A small rover's track has seven-tooth idlers, whose corners would make it nod. This part carries the ground run instead. Positions are (y, z) in mm from the ground below the drive axis; widths are from the middle of the track, plus outward.

1. It holds the track's steel hinge pins, 2 in diameter and 24 apart, with their centres at z = 10.5 from y = -72 to 72, and hands them over to the idlers.
2. Idlers: axes at (±76.4, 40.2), pitch radius 27.7, each with two discs whose inner faces are 8 apart, and a hub 32 in diameter between them. The rear one, at y = +76.4, can be set 5 either way along y to tension the track.
3. The links' cheeks stand 12.2 apart and need guiding sideways.
4. Frame plates, 2 thick, face it at -11.5 and +8.5, each with 6.2 mm holes at (±38, 28).
5. Load: up to 100 N, at worst all on the pin at one end.

Dry, dusty floors, no lubrication; 4,000 a year.

Steel pins slide on this part all day without grease, so I mould it in acetal. The runner's sole is at z = 11.5 and is 11 mm wide, which leaves 0.6 mm to each cheek and guides the links.

At each end a 20 degree ramp rises tangent to the idler's circle, so the pins pass from one to the other without a step. That holds with the rear idler at its given place or further out. Set 5 mm inward, it would have the ramp's end lift the pins about 2 mm off their seats in the discs, so the track must be tensioned from the given place outward. The ends narrow to 6.6 mm to run between the discs, and stay 1.7 mm below the hub.

A solid bar would sink and cool slowly. I use a 2.4 mm runner under a 2.4 mm web, with 1 degree of draft from the middle. With 100 N on the end pin, the section at y = 56 sees 1,600 N mm and about 26 MPa, under half of acetal's yield.

Two hollow bosses end in 6 mm pegs that drop into both frames, so it needs no screws. It is alike front and rear, and one mould serves both tracks.

The model, in build123d:

```python
"""Track skid. The rail on which the ground run's pins slide: a runner under a web, and two bosses whose pegs sit in both frames. Drawn flat: x and y are the brief's y and z, and z runs outward from the middle of the track."""

import math
from build123d import *

UP = (Align.CENTER, Align.CENTER, Align.MIN)
DOWN = (Align.CENTER, Align.CENTER, Align.MAX)
SIDES = (-1, 1)  # front, rear
SHEET = 2
TRACK_X = 89.5
PITCH = 24
PAD_T = 2
LUG_H = 2.5
BRIDGE_Z, BRIDGE_T = 4.5, 1.5
PIN_D = 2
PAD_Z = BRIDGE_Z + BRIDGE_T
TREAD_Z = PAD_Z + PAD_T + LUG_H
TEETH = 7
TOOTH = 360 / TEETH
WHEEL_R = PITCH / 2 / math.sin(math.radians(TOOTH / 2))
LEAD_IN = 0.3
NOSE_ANGLE = 2
GROUND_LINKS = 6
SKID_DROP, SKID_RAMP = 2, 20


def polar(centre, r, degrees):
    return (centre[0] + r * math.cos(math.radians(degrees)), centre[1] + r * math.sin(math.radians(degrees)))


LIFT_ANGLE = math.degrees(math.asin((SKID_DROP + polar((0, WHEEL_R), WHEEL_R, NOSE_ANGLE - TOOTH)[1]) / PITCH))  # of the link between skid and idler
REAR_IDLER = polar(polar((GROUND_LINKS * PITCH / 2, TREAD_Z), PITCH, LIFT_ANGLE), -WHEEL_R, NOSE_ANGLE - TOOTH)
FRAME_X = 76
FRAME_GAP = 20
FRAME_IN = FRAME_X + SHEET - TRACK_X
FRAME_OUT = FRAME_IN + FRAME_GAP
SKID_WALL, SKID_DRAFT, SKID_PLAY, SKID_BLEND = 2.4, 1, 0.1, (12, 5)
SKID_NOSE, SKID_NOSE_ANGLE, SKID_END_Z, SKID_BACK = 7, 50, 22.5, (42, 56)
SKID_HALF, SKID_END_HALF, SKID_TAPER = 5.5, 3.3, (47, 55)  # it guides between the cheeks, and its ends run between the discs
SKID_PEG_Y = 38
SKID_PEG_Z = 28
SKID_BOSS_D = 7.6
SKID_BORE = 3
PEG_D = 6
SKID_PEGS = [(side * SKID_PEG_Y, SKID_PEG_Z) for side in SIDES]


def mirrored(points):
    return [(-x, y) for x, y in points[::-1]]


SOLE_Z = TREAD_Z + PIN_D / 2
SKID_TOE = polar(REAR_IDLER, WHEEL_R - PIN_D / 2, SKID_RAMP - 90)
SKID_HEEL = (SKID_TOE[0] - (SKID_TOE[1] - SOLE_Z) / math.tan(math.radians(SKID_RAMP)), SOLE_Z)
SKID_TIP = polar(SKID_TOE, SKID_NOSE, SKID_NOSE_ANGLE)


def skid_outline():
    end = [SKID_HEEL, SKID_TOE, SKID_TIP, (SKID_TIP[0], SKID_END_Z), (SKID_BACK[1], SKID_END_Z), (SKID_BACK[0], SKID_PEG_Z)]
    with BuildSketch() as outline:
        Polygon(*end, *mirrored(end), align=None)
        for (_, z), r in zip(end, SKID_BLEND):
            fillet(outline.vertices().filter_by_position(Axis.Y, z - 0.01, z + 0.01), r)
    return outline.sketch


plan = [(SKID_TIP[0], 0), (SKID_TIP[0], SKID_END_HALF), (SKID_TAPER[1], SKID_END_HALF), (SKID_TAPER[0], SKID_HALF)]
slope = math.tan(math.radians(SKID_DRAFT))
with BuildPart() as skid:
    extrude(skid_outline(), amount=SKID_HALF, taper=SKID_DRAFT)
    extrude(Pos(0, SKID_WALL, SKID_WALL / 2) * skid_outline(), amount=SKID_HALF, taper=-SKID_DRAFT, mode=Mode.SUBTRACT)
    with BuildSketch(Plane.XZ):
        Polygon(*plan, *mirrored(plan), align=None)
    extrude(amount=-SKID_PEG_Z, mode=Mode.INTERSECT)
    mirror(about=Plane.XY)
    for plane, frame in ((Plane.XY, FRAME_OUT), (-Plane.XY, -FRAME_IN)):
        boss, peg = frame - SKID_PLAY, frame + SHEET - SKID_PLAY
        with Locations(*SKID_PEGS), Locations(plane):
            Cone(SKID_BOSS_D / 2, SKID_BOSS_D / 2 - slope * boss, boss, align=UP)
            with Locations((0, 0, boss)):
                Cylinder(PEG_D / 2, SHEET - LEAD_IN, align=UP)
            with Locations((0, 0, peg)):
                Cone(PEG_D / 2, PEG_D / 2 - LEAD_IN, LEAD_IN, align=DOWN)
            Cone(SKID_BORE / 2, SKID_BORE / 2 + slope * peg, peg, align=UP, mode=Mode.SUBTRACT)

result = skid.part
```
